- Keeps a propeller shaft from being pulled out backwards when the thruster runs astern.
- Datum: front face of the shaft's forward ball bearing.
- The bearing's inner ring runs from 10 to 13.8 mm diameter and turns with the shaft. The outer ring begins at 14.4 mm and stands still.
- The shaft is 10 mm thick and ends 16 mm ahead of the datum. A groove, 9 mm in diameter and 5 mm wide, is centred 6 mm ahead.
- Axial play of 0.2 mm is set at assembly, and the part must come off again for bearing changes.
- Thrust astern about 180 N, at up to 3,000 rpm.
- A nose cone leaves a radius of 22 mm.
- Flooded with salt water; 100 a year.

The part must push on the ring that turns and miss the one that stands still. A shoulder 13 mm across and 1 mm high does this: it stays inside the inner ring's 13.8 mm and holds the wider body 1 mm clear of the outer ring. Its bearing face, from 10.6 to 12 mm inside the chamfers, is 24 mm², so 180 N presses with about 7 MPa.

The collar is 20 mm across and 12 mm long in all, which leaves almost 5 mm of wall for an M4 set screw. The screw sits 6 mm from the bearing, over the groove. Any burr it raises lies below the shaft's surface, so the collar still slides off.

It is turned from 316 bar with a 10.03 mm bore, and drilled and tapped in a jig. Stainless steel needs no coating that the screw would break.

The part in CadQuery (millimetres):

```python
"""Shaft collar."""

import cadquery as cq

LEAD_IN, BORE_LEAD_IN = 0.5, 0.3
SHOULDER_D = 13
COLLAR = (20, 12)
COLLAR_BORE = 10.03

# (radius, z)
SHAFT_COLLAR = [
    (SHOULDER_D / 2 - LEAD_IN, 0),
    (SHOULDER_D / 2, LEAD_IN),
    (SHOULDER_D / 2, 1),
    (COLLAR[0] / 2 - LEAD_IN, 1),
    (COLLAR[0] / 2, 1 + LEAD_IN),
    (COLLAR[0] / 2, COLLAR[1]),
    (COLLAR_BORE / 2, COLLAR[1]),
    (COLLAR_BORE / 2, BORE_LEAD_IN),
    (COLLAR_BORE / 2 + BORE_LEAD_IN, 0),
]

collar = (
    cq.Workplane("XZ")
    .polyline(SHAFT_COLLAR)
    .close()
    .revolve(360, (0, 0, 0), (0, 1, 0))
)

# radial hole through one side
hole = cq.Workplane("YZ", origin=(0, 0, COLLAR[1] / 2)).circle(4 / 2).extrude(COLLAR[0] / 2)

result = collar.cut(hole)
```
